A robot's pedestal has a wide lower drum and a narrower upper one. The ledge between them has hand holes for service. This part covers one quarter of the ledge; 12 are needed a year.

- It lies on a flat deck, level with the top of the lower drum, which is Ø800 outside. The drum's cut edge should not show.
- The upper drum, Ø590 outside, rises through the middle. Over each quarter it has three screw heads, which stand out 2.2 mm and begin 3.7 mm above the deck.
- The deck has M4 threads in each quarter: at radius 390 at 8, 45 and 82°, and at radius 306 at 6 and 84°.
- The hand hole is an arc 82 mm wide on radius 340, centred on the quarter.
- It must come off with the arm and the upper drum in place.
- Indoors, in public view; it carries only its own weight.

A full ring could not come off over the arm, so each quarter is a flat plate of its own and opens one hand hole. It is laser-cut from 2 mm DC01 and painted; nothing needs folding.

The outer radius is 410 mm, which overhangs the lower drum by 10 mm and hides its edge. The inner radius is 295.5 mm, 0.5 mm clear of the upper drum. Each straight side is cut back 1.5 mm, so neighbours leave a 3 mm seam and one quarter lifts without scraping the next. It is first drawn 3 mm outward along the deck, because straight up its inner edge would catch the upper drum's screw heads by 1.7 mm.

Five Ø4.5 holes match the deck's threads. Three hold the long outer edge down. The inner edge has only two, near its ends, because the hand hole takes up the middle.

The part in CadQuery (millimetres):

```python
"""Lid."""

import math
import cadquery as cq

CLEAR = {3: 3.4, 4: 4.5, 5: 5.5, 6: 6.6, 8: 9, 10: 11, 12: 13.5}
LID_D = 820
LID_T = 2
LID_SEAM = 1.5
UPPER_DRUM_D = 590
LID_SCREWS = [(390, 8), (390, 45), (390, 82), (306, 6), (306, 84)]  # radius and angle on each quarter


def polar(r, angle):
    return r * math.cos(math.radians(angle)), r * math.sin(math.radians(angle))


quarter = (
    cq.Workplane("XY")
    .box(LID_D, LID_D, LID_T, centered=False)
    .translate((LID_SEAM, LID_SEAM, 0))
)

lid = (
    cq.Workplane("XY")
    .circle(LID_D / 2)
    .circle(UPPER_DRUM_D / 2 + 0.5)
    .extrude(LID_T)
    .intersect(quarter)
    .faces(">Z")
    .workplane(origin=(0, 0, 0))
    .pushPoints([polar(r, a) for r, a in LID_SCREWS])
    .hole(CLEAR[4])
)

result = lid
```
